Design the inboard cover of a wheel hub motor. It turns with the wheel. Datum: the hub's open end face, with distances outward from the motor.

- Hub: bore 113, six M3 threads on a 120 circle.
- Tyre: its foot is 132 across, ends level with the hub's face, and must be kept from creeping off. Just outside the foot, the tyre's side stands 2 beyond that face.
- Bearing 6003 (35 outside, 10 wide) from -5.8 to 4.2. The cover centres it to the hub and carries about 500 N through it.
- Shaft seal, 28 outside and 4 wide, beyond the bearing.
- Inside, a sensor board lies at radii from 25 to 51. Its pins, at a radius of 49, reach to -0.3; keep 3 mm free.
- The robot's wall, which stands still, is 12 away near the axle and 10 at the rim.

Damp floors; 1,000 a year.

A dished disc with a boss suits die casting in A380, and 1,000 a year carry the tool. The bearing seat and the spigot that enters the hub are then turned in one chucking, so the bearing runs true to the hub.

The spigot is 112.92 across and 3 high. The rim is 132 across and 3.5 thick, and holds the tyre's foot on the hub. Countersunk M3 screws lie flush in it.

Inside, a 3 mm dish clears the sensor pins by 3.3; the spigot clears them by 3.9, and the board's edge by 2.2. The outer face steps out with the dish, so the wall there is still 3 mm, but it thins to 2 mm at the dish's outer corner. The 500 N shear it there by under 2 MPa, so that is enough. The bearing sits in a 42 mm boss that reaches into the motor, which keeps the whole cover to 10.5 outside the hub's face.

The bearing is pressed in from inside and the seal from outside, against a 1 mm shoulder between them.

The model, in build123d:

```python
"""Motor cover. The hub's open end face lies at z = -18.5, and z points into the motor, against the brief's distances."""

from build123d import *

M3_CLEAR = 3.4
RIM_D = 132
SEAT_HALF = 18.5
HUB_BORE = 113
COVER_T, COVER_SCREWS, COVER_PCD = 3.5, 6, 120
M3_SINK_D = 6.9
SPIGOT_H, SPIGOT_T, SPIGOT_PLAY = 3, 3, 0.08
COVER_BOSS_D, COVER_NOSE_D, COVER_NOSE_Z = 42, 35, -29
INNER_BEARING, INNER_BEARING_Z = (17, 35, 10, 22.8), -22.7  # 6003: bore, outside, width, inner ring
BEARING_PRESS = 0.02
SEAL_D, SEAL_W, SEAL_STOP_D, SEAL_STOP_T = 28, 4, 24, 1
COVER_DISH, COVER_DISH_D = 3, 100
LEAD_IN = 0.5
UP = (Align.CENTER, Align.CENTER, Align.MIN)


def section(*points):
    """A closed outline of (radius, z) points, ready to revolve about z."""
    with BuildSketch(Plane.XZ) as outline:
        Polygon(*points, align=None)
    return outline.sketch


COVER_Z = -SEAT_HALF - COVER_T
SEAL_Z = INNER_BEARING_Z - SEAL_STOP_T - SEAL_W


def cover_dish():
    """The room as cast inside the cover, round its bearing boss."""
    floor, top = -SEAT_HALF - COVER_DISH, INNER_BEARING_Z + INNER_BEARING[2]
    spigot = HUB_BORE / 2 - SPIGOT_T
    with BuildSketch(Plane.XZ) as room:
        Polygon((COVER_BOSS_D / 2, top), (COVER_BOSS_D / 2 + 0.6, floor), (spigot - 0.5, floor), (spigot, top), align=None)
        fillet(room.vertices().group_by(Axis.Y)[0], 1.5)
    return room.sketch


def cover_outline():
    """The cover's turned faces as (radius, z), from the seal's bore over the outside to the spigot."""
    spigot, face = (HUB_BORE - SPIGOT_PLAY) / 2, COVER_Z - COVER_DISH + 0.5
    return [(SEAL_D / 2 + LEAD_IN, COVER_NOSE_Z), (COVER_NOSE_D / 2, COVER_NOSE_Z), (COVER_BOSS_D / 2, face), (COVER_DISH_D / 2 + 2, face), (COVER_DISH_D / 2 + 4.5, COVER_Z),
            (RIM_D / 2 - 1, COVER_Z), (RIM_D / 2, COVER_Z + 1), (RIM_D / 2, -SEAT_HALF), (spigot, -SEAT_HALF), (spigot, SPIGOT_H - SEAT_HALF - LEAD_IN), (spigot - LEAD_IN, SPIGOT_H - SEAT_HALF)]


seat, top = (INNER_BEARING[1] - BEARING_PRESS) / 2, INNER_BEARING_Z + INNER_BEARING[2]
with BuildPart() as cover:
    revolve(section(*cover_outline(), (COVER_BOSS_D / 2 + 2, SPIGOT_H - SEAT_HALF), (COVER_BOSS_D / 2 + 2, top), (seat + LEAD_IN, top), (seat, top - LEAD_IN), (seat, INNER_BEARING_Z), (SEAL_STOP_D / 2, INNER_BEARING_Z),
                    (SEAL_STOP_D / 2, SEAL_Z + SEAL_W), (SEAL_D / 2, SEAL_Z + SEAL_W), (SEAL_D / 2, COVER_NOSE_Z + LEAD_IN)), Axis.Z)
    revolve(cover_dish(), Axis.Z, mode=Mode.SUBTRACT)
    with Locations((0, 0, COVER_Z)):
        with PolarLocations(COVER_PCD / 2, COVER_SCREWS):
            Cylinder(M3_CLEAR / 2, COVER_T, align=UP, mode=Mode.SUBTRACT)
            Cone(M3_SINK_D / 2, 0.5, M3_SINK_D / 2 - 0.5, align=UP, mode=Mode.SUBTRACT)

result = cover.part
```
